Design the holder for two cylinder switches on the side of an air slide. Datum: the body's side face, its base, and the middle of the stroke.
- Body: M3 threads at ±17 mm, 9.5 mm up. The side face is 12 mm high.
- Switches: 4 mm round, 26 mm long, sensing 10 mm from the tip, each clamped by its own screw. Both leads leave to the left. One must sense anywhere from 0 to +10 mm, the other from 0 to −10 mm.
- Magnet: passes 19 mm up, its face 2.5 mm out from the body. Its holder reaches down to 14 mm.
- Air fittings: an elbow 10.2 mm across turns about its port, 41.5 mm from the middle and 6 mm up. It may be swung in until its centre is 31.2 mm from the middle, 6 mm up. Keep clear of it at both ends.
- Room: below 28 mm high, at most 14 mm out.
- Damp, oily workshops. 2,000 a year.

The switches need grooves that are narrower at the mouth than inside, along the whole length. An extrusion gives them directly, so I use 6063-T6, sawn to 53 mm, milled at the ends and screw holes, and anodised.

The grooves are 4.2 mm wide with 3.2 mm mouths, 16 and 22 mm up. The magnet passes midway, 3 mm in height from each. At the ends of the stroke the switches reach from −26 to +20 mm, which the length covers.

A foot up to 13 mm high sits on the body. Above it the rail stands 3 mm back, so the magnet passes with 0.5 mm to spare. Overall it is 10 mm deep, and its top is 25 mm above the base.

Square lower corners would hit an elbow swung inward, which comes to 26.1 mm from the middle while the rail ends at 26.5 mm. I cut them off at 45°, 6 mm high. Swung in from above, the elbow sweeps 15.4 mm round its port; the corner above each slope is 16 mm from there, so the elbow clears it by 0.6 mm. On a rail of 57 mm with its corners cut at 30°, that corner would be only 14.1 mm from the port, and the elbow would hit it by 1.3 mm. The M3 heads sink into 3.5 mm counterbores.

The model, in build123d:

```python
"""Switch rail."""

import math
from build123d import *

TRACK_L, TRACK_T, TRACK_GAP = 53, 7, 3
TRACK_BOTTOM, TRACK_STEP, TRACK_TOP = 5.5, 13, 25
TRACK_CUT_H, TRACK_CUT_ANGLE = 6, 45  # the lower corners are cut away to clear the fittings as they swing
GROOVE_Z, GROOVE_W, GROOVE_DEPTH = (22, 16), 4.2, 5.8  # for 4 mm round cylinder switches
GROOVE_MOUTH, GROOVE_LIP = 3.2, 1
TRACK_SCREW_PITCH = 34
TRACK_SCREW_Z = 9.5
TRACK_SINK_D, TRACK_SINK_DEPTH, M3_CLEAR_D = 6, 3.5, 3.4  # for ISO 4762 M3


def tan(degrees):
    return math.tan(math.radians(degrees))


def facing(point, way):
    """A place whose z axis points along way: out of a face, or up a screw toward its head."""
    return Plane(point, x_dir=(0, 1, 0) if way[0] else (1, 0, 0), z_dir=way).location


def track_section():
    """The switch rail's extruded section in y and z; y = 0 lies on the body."""
    face = -TRACK_GAP - TRACK_T
    with BuildSketch() as section:
        Polygon((0, TRACK_BOTTOM), (0, TRACK_STEP), (-TRACK_GAP, TRACK_STEP), (-TRACK_GAP, TRACK_TOP), (face, TRACK_TOP), (face, TRACK_BOTTOM), align=None)
        with Locations(*[(face, z) for z in GROOVE_Z]):
            Rectangle(GROOVE_LIP, GROOVE_MOUTH, align=(Align.MIN, Align.CENTER), mode=Mode.SUBTRACT)
            with Locations((GROOVE_LIP, 0)):
                Rectangle(GROOVE_DEPTH - GROOVE_LIP - GROOVE_W / 2, GROOVE_W, align=(Align.MIN, Align.CENTER), mode=Mode.SUBTRACT)
            with Locations((GROOVE_DEPTH - GROOVE_W / 2, 0)):
                Circle(GROOVE_W / 2, mode=Mode.SUBTRACT)
        fillet([v for v in section.vertices() if v.X < face + GROOVE_LIP + 0.01 or v.X > -TRACK_GAP - 0.01], 0.2)
    return section.sketch


end = TRACK_L / 2
with BuildPart() as rail:
    with BuildSketch(Plane.YZ):
        add(track_section())
    extrude(amount=end, both=True)
    with BuildSketch(Plane.XZ):
        Polygon((end - TRACK_CUT_H / tan(TRACK_CUT_ANGLE), TRACK_BOTTOM), (end, TRACK_BOTTOM), (end, TRACK_BOTTOM + TRACK_CUT_H), align=None)
        mirror(about=Plane.YZ)
    extrude(amount=TRACK_GAP + TRACK_T, mode=Mode.SUBTRACT)
    with Locations(facing((0, -TRACK_GAP - TRACK_T, TRACK_SCREW_Z), (0, -1, 0))), GridLocations(TRACK_SCREW_PITCH, 0, 2, 1):
        CounterBoreHole(M3_CLEAR_D / 2, TRACK_SINK_D / 2, TRACK_SINK_DEPTH, TRACK_GAP + TRACK_T)

result = rail.part
```
